- Job: tie together the front ends of two parallel chassis rails on one side of a powered wheelchair, above a castor.
- Datum: the point midway between the rails, in the plane of their square-cut front ends.
- Rails: mild steel tube, 20 × 20 × 1.5, centred 30 mm to either side of the datum.
- Below: the castor's mounting plate lies against the rails' undersides and reaches 11 mm forward of their ends.
- Load: up to 1,050 N upward from the castor, when the rider leans forward and to one side. It may all arrive under one rail.
- Surroundings: indoor floors, knocks against furniture, daily wiping.
- Needed: 2 a year.

The rails end as two separate cantilevers, so the job is to make them bend together. A length of the same 20 × 20 × 1.5 mild steel tube, laid across their ends, does it with two square saw cuts and no notching.

If the whole 1,050 N comes up under one rail, half has to cross the 40 mm gap. That bends the tube by 525 × 20 = 10.5 N m. Over its 595 mm³ section modulus the stress is about 18 MPa, so the wall needs no reinforcement.

I cut it 80 mm long. It then ends flush with the rails' outer sides, and only a 3 mm plastic cap stands out at the outer end. Its side wall closes the rail ends, and its height matches theirs, so it lies flat above the castor plate. Both its own ends are open during welding, so it needs no vent hole. It is powder coated with the frame.

The part in OpenSCAD (millimetres):

```openscad
// Nose. The origin is the tube's middle, 10 mm ahead of the datum; x runs along the tube to the rider's left, and z is up.

$fn = 96;

TUBE = 20;
TUBE_WALL = 1.5;
TUBE_R = 2.5;
RAIL_GAP = 40;
NOSE_L = RAIL_GAP + 2 * TUBE;

module rounded_square(size, r) {
    offset(r) square(size - 2 * r, center = true);
}

rotate([90, 0, 90])
    linear_extrude(NOSE_L, center = true)
        difference() {
            rounded_square(TUBE, TUBE_R);
            rounded_square(TUBE - 2 * TUBE_WALL, TUBE_R - TUBE_WALL);
        }
```
